Design the pivot that joins a flask clamp's head to its rod clamp and lets the head roll and lock. With the head's end face as datum, it is fixed for good in a 6.5 mm blind hole, 10.6 mm deep, in a die-cast socket 12.6 mm across; on the other side a lock nut 10 mm long, bored out clear of the thread for the 1.8 mm nearest the head, jams against a barrel that begins at 17 mm and has 17.2 mm of M8 × 1.25 thread. The nut stretches the pivot with 580 N, the head may twist it with 720 N mm, and a 10 N flask hangs 82 mm in front of the datum. The head must be able to screw in one more turn without bottoming; 50,000 a year, used indoors and wiped wet.

The worst bending is at the barrel's face: 10 × (82 + 17) = 990 N mm. On the M8 thread's core that gives 37 MPa, and the nut adds 580 / 32.8 mm² = 18 MPa, which plain C10C steel carries easily.

The stud is cold headed, with thread and knurl rolled, then nickel plated. A knurled spigot, 6.55 mm across and 10 mm long, is pressed into the 6.5 mm hole and resists the twist. An 8 mm shoulder lands on the socket's face and sets the depth, since the hole is deeper than the spigot.

From the shoulder runs a plain neck of 6 mm, then thread to 32 mm. That puts 15 mm in the barrel and leaves 2.2 mm of its thread free, more than the 1.25 mm of one turn. The lock nut must let the head in too: its thread starts at 17 - 10 + 1.8 = 8.8 mm and the stud's ends at 7.25 mm, after a short runout, so 1.55 mm is free there, also more than one turn.

The model, in CadQuery:

```python
"""Stud."""

import cadquery as cq

THREAD_ROOM = 0.08
STUD_D, STUD_PITCH, STUD_NECK, STUD_L = 8, 1.25, 6, 32  # threaded stud and jam nut
SPIGOT_D = 6.55
SPIGOT_L = 10


def blank_d(d, pitch):
    """The diameter on which a thread is rolled."""
    return d - 0.65 * pitch - THREAD_ROOM


def turned(outline):
    """A round body from its (radius, place along the axis) outline."""
    return cq.Workplane("XZ").polyline(outline).close().revolve(360, (0, 0, 0), (0, 1, 0))


def screw_tip(d, pitch, z):
    return [(0, z), (d / 2 - 0.7 * pitch, z), (d / 2, z + 0.7 * pitch)]


def stud_neck():
    """Outline of the stud above its thread; the shoulder that seats on the socket is at 0."""
    return [(blank_d(STUD_D, STUD_PITCH) / 2, -STUD_NECK - 0.6), (STUD_D / 2, -STUD_NECK), (STUD_D / 2, 0),
            (SPIGOT_D / 2, 0), (SPIGOT_D / 2, SPIGOT_L - 1), (SPIGOT_D / 2 - 0.4, SPIGOT_L), (0, SPIGOT_L)]


runout = -STUD_NECK - STUD_PITCH

result = turned([*screw_tip(STUD_D, STUD_PITCH, -STUD_L), (STUD_D / 2, runout), (blank_d(STUD_D, STUD_PITCH) / 2, runout), *stud_neck()])
```
